- Upright swivel between a robot and its trailer; it also turns an angle encoder.
- Datum: axis of the cross pin that holds the drawbar's eye. Heights go up from there.
- Cross pin: 12 mm, with 44.5 mm between its head and its washer.
- Eye: 15 mm wide, 32 mm high. It must pitch about 6.5 degrees one way and 8 the other, then stop.
- Two 6004 bearings (20 mm bore) at 68 to 80 and 112 to 124; a 20 mm set collar above them, up to 134.
- Encoder: 15 mm bore, clamped between 171 and 179.
- Load: 1,040 N sideways at the eye, if the trailer jams while the robot pulls at its peak.
- One a year.

All the diameters share one axis, so the pin is turned from a single bar and the encoder sees no wobble. The head is 44 mm across to suit the cross pin. Above it come a 26 mm shoulder for the lower bearing, a 20 mm journal for bearings and collar, and a 15 mm end for the encoder.

Bending is worst where the journal meets the shoulder: 1,040 N × 68 mm = 71 N m, or 90 MPa on 20 mm. 42CrMo4 leaves ample margin for the notch at that corner.

A 16 mm slot is milled across the head and leaves two 14 mm cheeks. Its roof is 18.6 mm above the cross pin, so the eye meets it and the pitch ends there, both ways.

The part in build123d (millimetres):

```python
"""Hitch pin. Z is the height above the floor; the cross pin's axis lies along X at z = 108."""

from functools import cache
from types import SimpleNamespace as Sizes
from build123d import *

TUBE = 30
FLOOR_Z, FLOOR_T = 282, 8  # top face
UNDER_Z = FLOOR_Z - FLOOR_T
SWIVEL = Sizes(d=58, length=56, flange=96, flange_t=12, pcd=76)
HITCH = Sizes(y=640, z=108, plate_z=UNDER_Z - TUBE, t=12, bolt_x=40, head=44, slot=16, roof=18.6, stub=44, stub_d=15, swing=80)
CLEVIS = Sizes(d=12, length=55, head=(20, 4), hole=3.2, hole_z=49.5, wire=3)  # ISO 2341 B
SLIP = 0.04
K5 = 0.01
NX = (-1, 0, 0)
LOW = (Align.CENTER, Align.CENTER, Align.MIN)
HOLES = []
PROFILES = []


def outline(*points, on=Plane.XY):
    """A closed outline; a third number rounds that corner."""
    with BuildSketch(on) as sketch:
        Polygon(*[p[:2] for p in points], align=None)
        for x, y, *radius in points:
            if radius and radius[0]:
                fillet(sketch.vertices().sort_by_distance((x, y, 0))[0], radius[0])
    return sketch.sketch


def half_section(*points, edge=0.5, sharp=None):
    """(diameter, z) round a turned piece; every outside corner gets a lead-in chamfer, but for the one at the height sharp."""
    corners = [Vector(d / 2, z) for d, z in points]
    turn = sum(a.cross(b).Z for a, b in zip(corners, corners[1:] + corners[:1]))
    path = []
    for before, here, after in zip(corners[-1:] + corners[:-1], corners, corners[1:] + corners[:1]):
        a, b = here - before, after - here
        if edge and here.X > 0 and here.Y != sharp and a.cross(b).Z * turn > 0 and abs(a.dot(b)) < 1e-6 and min(a.length, b.length) > 2.1 * edge:
            path += [here - a.normalized() * edge, here + b.normalized() * edge]
        else:
            path.append(here)
    PROFILES.append([(p.X, p.Y) for p in path])
    return outline(*PROFILES[-1], on=Plane.XZ)


def block(x0, x1, y0, y1, z0, z1, mode=Mode.ADD):
    with Locations((x0, y0, z0)):
        Box(x1 - x0, y1 - y0, z1 - z0, align=Align.MIN, mode=mode)


def boss(points, way, d, length, mode=Mode.ADD):
    with Locations(*[Plane(p, z_dir=way) for p in points]):
        Cylinder(d / 2, length, align=LOW, mode=mode)


def drill(points, way, d, depth, **more):
    """Holes along way. m: threaded; sunk: the diameter of a countersink; reamed: a fit."""
    HOLES.extend(Sizes(**{"at": Vector(p), "way": Vector(way), "d": d, "depth": depth, "m": 0, "sunk": 0, "reamed": False, "thread": 0} | more) for p in points)
    boss(points, way, d, depth, Mode.SUBTRACT)


def ream(points, way, d, depth):
    drill(points, way, d, depth, reamed=True)


HITCH_Z = HITCH.plate_z - HITCH.t


@cache
def make_hitch_pin():
    with BuildPart() as part:
        h, foot, seat, end = HITCH, HITCH.z - 16, HITCH_Z - SWIVEL.length, HITCH.plate_z + HITCH.stub
        revolve(half_section((0, foot), (h.head, foot), (h.head, seat - 3), (26, seat - 3), (26, seat), (20 + K5, seat), (20 + K5, h.plate_z - 0.5), (h.stub_d - SLIP, h.plate_z - 0.5),
                             (h.stub_d - SLIP, end), (0, end)), Axis.Z)
        revolve(outline((0, end), (1.8, end), (0, end - 3.1), on=Plane.XZ), Axis.Z, mode=Mode.SUBTRACT)  # centre hole
        block(-h.slot / 2, h.slot / 2, -h.head, h.head, foot, h.z + h.roof, Mode.SUBTRACT)
        ream([(h.head / 2, 0, h.z)], NX, CLEVIS.d, h.head)
    return part.part


result = make_hitch_pin()
```
